The roof of our prize machine is a shallow tray of 1 mm steel, 480 mm wide, and a motor-driven pusher hangs under it. When the pusher jams, it shoves the roof upward. We need a stiffener that runs across the tray, on top of its floor. Two are used per machine.

- Load on the worse one: 40 N upward at mid-width, up to once a second. Keep the bow under 0.5 mm.
- The tray's side walls end in inward lips that leave 436 mm between them. The stiffener has to be lowered in past these.
- Wires up to 3 mm thick cross with their centres 26 mm above the tray's floor, and must not touch it.

Indoor use. 1,000 a year.

A flat strip would add almost nothing to a 1 mm sheet, so I fold a channel: 24 mm wide and 14 high, in 1 mm DC01. Its flat base lies on the tray for welding and its flanges stand up, more than 10 mm below the wires.

The section's second moment is about 980 mm⁴. Taken as a beam on its ends, 40 N at the middle of 432 mm gives 40 × 432 / 4 = 4,320 N mm, about 44 MPa at the flange edges, and a bow of about 0.3 mm.

The length of 432 mm leaves 2 mm at each end when it is lowered between the lips. It is laser cut and folded with two equal bends, so it has no left or right end, and it is powder coated with the roof after welding.

The model, in CadQuery:

```python
"""Stiffener."""

import cadquery as cq

THIN = 1
STIFFENER_L = 432
STIFFENER_W = 24
STIFFENER_H = 14

length = STIFFENER_L

channel = (
    cq.Workplane("XY")
    .box(length, STIFFENER_W, STIFFENER_H, centered=(True, True, False))
    .edges("|X and <Z")
    .fillet(2 * THIN)
)
inside = (
    cq.Workplane("XY", origin=(0, 0, THIN))
    .box(length, STIFFENER_W - 2 * THIN, STIFFENER_H - THIN, centered=(True, True, False))
    .edges("|X and <Z")
    .fillet(THIN)
)

result = channel.cut(inside)
```
